Please design the cross member at the front of the robot's frame, which hands the castor's load to the two nose rails. Measure from the robot's middle and from this member's own axis.

- Below: two 20 mm square posts from the castor, at ±25 mm.
- Behind: the nose rails, 20 mm square, end on its rear face, centred at ±112 mm. They run in at 23° towards the front.
- Above: the deck, 1.5 mm clear, held by M6 bolts from above at ±53 mm. No spanner reaches underneath.
- Beside: the deck's skirt, 126 mm out at the axis and closing at the same 23°.

A jolt sends 300 N up each post. A kerb knock, levered over the braces below, pushes 870 N forwards at the top of each. All neighbours are mild steel. Yearly need: 200.

Each post pushes 87 mm inboard of its rail, so in a jolt the middle sees 300 N × 87 mm = 26 N m, and in a kerb knock 870 N × 87 mm = 76 N m. S235 tube of 20 × 20 × 1.2 mm, with about 500 mm³, carries these at 52 and 151 MPa, below its yield of 235, and welds directly to posts and rails.

The deck bolts need threads that can be set from one side, so the upper wall has two 9 mm holes for M6 rivet nuts at ±53 mm. Their 1.5 mm heads hold the deck clear. The section there falls to about 340 mm³, but so does the moment, and in a jolt the stress is again 52 MPa.

The ends are mitred 23° in opposite directions to follow the rails' outer faces. That makes the tube 237 mm long on its axis and keeps it inside the skirt. The rails close only the rear face, so the ends stay open and no vent hole is needed.

CAD program (CadQuery, mm):

```python
"""Nose cross tube."""

import cadquery as cq
from math import cos, radians, tan

SIDES = (-1, 1)  # right, left
RIVET_HOLE = {5: 7, 6: 9}
DECK_KNEE = 358
DECK_Y = 192
TAPER = 23
TUBE, TUBE_WALL = 20, 1.2
RAIL_Y = 173
NOSE_X = 508
NOSE_BOLT_Y = 53
RAIL_KNEE = DECK_KNEE - (DECK_Y - RAIL_Y) * tan(radians(TAPER / 2))
NOSE_CROSS_Y = RAIL_Y - (NOSE_X - RAIL_KNEE) * tan(radians(TAPER)) + TUBE / 2 / cos(radians(TAPER))

start, end = -NOSE_CROSS_Y, NOSE_CROSS_Y
mitre = TUBE * tan(radians(TAPER))
length = end - start + 2 * TUBE
bore_size = TUBE - 2 * TUBE_WALL

bore = cq.Workplane("XY").box(length, bore_size, bore_size).edges("|X").fillet(TUBE_WALL)
mitred = (
    cq.Workplane("XY")
    .polyline([(start + mitre, -TUBE), (end - mitre, -TUBE), (end + mitre, TUBE), (start - mitre, TUBE)])
    .close()
    .extrude(TUBE, both=True)
)
rivet_holes = (
    cq.Workplane("XY")
    .pushPoints([(s * NOSE_BOLT_Y, 0) for s in SIDES])
    .circle(RIVET_HOLE[6] / 2)
    .extrude(TUBE)
)

tube = (
    cq.Workplane("XY")
    .box(length, TUBE, TUBE)
    .edges("|X")
    .fillet(2 * TUBE_WALL)
    .cut(bore)
    .intersect(mitred)
    .cut(rivet_holes)
)

result = tube
```
